A line marker scratches a guide line in the mud beside a planter. It is an arm that swings out from a pivot, with a steel rod that is drawn out of it for work and pushed back for transport. This part is the arm's fixed member.

- Its inner end is joined to a pivot eye, 24 mm in diameter, whose axis is the datum.
- The sliding rod is 10 mm thick and 540 mm long up to its turned-down tip, and its inner end lies 60 mm from the datum when pushed in. It is drawn out by 380 mm, and then its tip is 980 mm from the datum.
- A clamp for the rod is joined to the outer end.
- The mud drags at the tip with up to 30 N, across the arm.
- It should be light to swing by hand. Mud gets in.
- 600 a year.

A rod that slides needs a tube round it, and plain stock will do: 14 x 1.5 mm round tube in S355, sawn square, notched at its inner end and welded to eye and clamp, then powder coated. A square end would touch the round eye only in the middle and stand 2.3 mm off it at the sides, too wide a gap to weld on a 1.5 mm wall. So the tube is 2.3 mm longer at that end and notched there to the eye's 12 mm radius.

The bore is 11 mm, which leaves the 10 mm rod 1 mm of play. A closer fit would jam with the first grit. But what gets in must get out again: the eye shuts the inner end, and without a hole mud and water would gather behind the rod until it no longer goes fully in. At work the arm slopes down to its tip, but folded up it stands with its pivot end lowest. So the tube has a drain hole there, 27 mm from the pivot, clear of the weld and of the pin that stops the swing. At 4 mm it is wide enough for what comes in through 1 mm of play.

The hole is in the tube's side, square to the pivot's axis, which suits the left and the right arm alike. The side that faces down when the arm is folded would drain a little lower, but the drag pulls 34° off the pivot's axis and stresses that side half as much again.

It runs from the eye's edge, 12 mm from the pivot in the middle and 9.7 mm at the sides, to 540 mm, so it is 530.3 mm long. With the rod drawn out, the rod's inner end stands at 440 mm and 100 mm still overlaps, enough to guide it. Pushed in, the rod is covered over most of its length.

The worst bending is at the eye: 30 N × 0.968 m = 29 N m. The section's modulus is 167 mm³, so the stress is 174 MPa. S355 takes that with a factor of two, which mild steel would not. At the drain hole the bending is 30 N × 0.953 m = 28.6 N m, and the hole brings the modulus down to 142 mm³ in the drag's direction. That makes 201 MPa, the highest plain bending stress in the tube, and leaves a factor of 1.8. Right at the hole's edge the stress peaks well above that, near the yield strength, but only in a small spot, where S355 can yield a little without the tube staying bent. The tube weighs about a quarter of a kilogram.

The part in OpenSCAD (millimetres):

```openscad
// Marker tube.

$fn = 96;

eye = [24, 12];
marker_tube = [14, 1.5];
marker_tube_end = 540;
marker_drain = [27, 4];  // distance from the pivot, diameter
eps = 0.1;

module round_tube(size, z0, z1) {
    d = size[0];
    wall = size[1];
    translate([0, 0, z0])
        difference() {
            cylinder(d = d, h = z1 - z0);
            translate([0, 0, -eps])
                cylinder(d = d - 2 * wall, h = z1 - z0 + 2 * eps);
        }
}

module make_marker_tube() {
    difference() {
        round_tube(marker_tube, 0, marker_tube_end);

        // notched to the eye, whose axis is y
        rotate([90, 0, 0])
            cylinder(d = eye[0], h = 2 * marker_tube[0], center = true);

        // lets mud and water out from behind the rod
        translate([0, 0, marker_drain[0]])
            rotate([0, 90, 0])
                cylinder(d = marker_drain[1], h = marker_tube[0]);
    }
}

make_marker_tube();
```
